A carved dolphin stands on this link, which a crank drives so that the figure leaps and noses over. The datum is the crank pin's centre.

- Crank pin: 2 mm, turning at a radius of 10.5 mm.
- Guide pin: 2 mm, fixed 25 mm above the crank's axis. The link must slide and rock on it without ever reaching a stop.
- Between washers and caps on both pins there is 4.4 mm of room.
- The dolphin's belly sits 49.5 mm from the crank pin. Its mortise is 8.1 × 4.2 mm with relieved corners, 10 mm deep, and its floor sets the dolphin's height.
- Load: a hand presses 20 N down on the dolphin's back, 27 mm above the belly, while the link leans up to 25°.
- 24 strokes a minute, indoors, without oil.
- 1,200 a year.

The pins come as close as 14.5 mm and as far apart as 35.5 mm. The slot runs from 10.5 to 39 mm, which leaves the guide pin at least 2.5 mm spare at either end. It is 2.4 mm wide, and its corners have a 0.75 mm radius from the cutter.

Walnut is routed to an 8 × 4 mm section. That fills the mortise and leaves 0.4 mm of play between washers and caps. The whole section goes into the dolphin, with no shoulder to weaken it, and a 0.6 mm chamfer leads it in.

The hand bends the link most at the guide pin: 20 × 57 × sin 23° = 0.45 N·m. Through the slot that is 450/41.5 = 11 MPa, but the pin pushes on only one 2.8 mm strip, which I estimate triples it. Walnut breaks near 100 MPa.

The crank pin's eye is 2.2 mm, with 5.5 mm of wood below its centre.

The model, in CadQuery:

```python
"""Dark link."""

import cadquery as cq

LINK_W = 8
LINK_T = 4
LINK_HEEL = 5.5
LINK_EYE_D = 2.2
SLOT_W, SLOT_FROM, SLOT_TO = 2.4, 10.5, 39
SLOT_R = 0.75  # the corners of the slot's square ends
DARK_LINK_L = 49.5
LINK_IN, LINK_LEAD, HEEL_R = 10, 0.6, 0.5  # the link's whole section goes into the body and stands on the mortise's floor


def link_blank(length):
    """The crank pin's eye is the origin."""
    return (
        cq.Workplane("XY", origin=(0, -LINK_HEEL, 0))
        .box(LINK_W, LINK_HEEL + length + LINK_IN, LINK_T, centered=(True, False, True))
        .edges("|Z and <Y")
        .fillet(HEEL_R)
        .edges("|Z and >Y")
        .chamfer(LINK_LEAD)
    )


length = DARK_LINK_L

slot = (
    cq.Workplane("XY", origin=(0, (SLOT_FROM + SLOT_TO) / 2, 0))
    .box(SLOT_W, SLOT_TO - SLOT_FROM, 2 * LINK_T)
    .edges("|Z")
    .fillet(SLOT_R)
)
eye = cq.Workplane("XY").circle(LINK_EYE_D / 2).extrude(LINK_T, both=True)

result = link_blank(length).cut(slot).cut(eye)
```
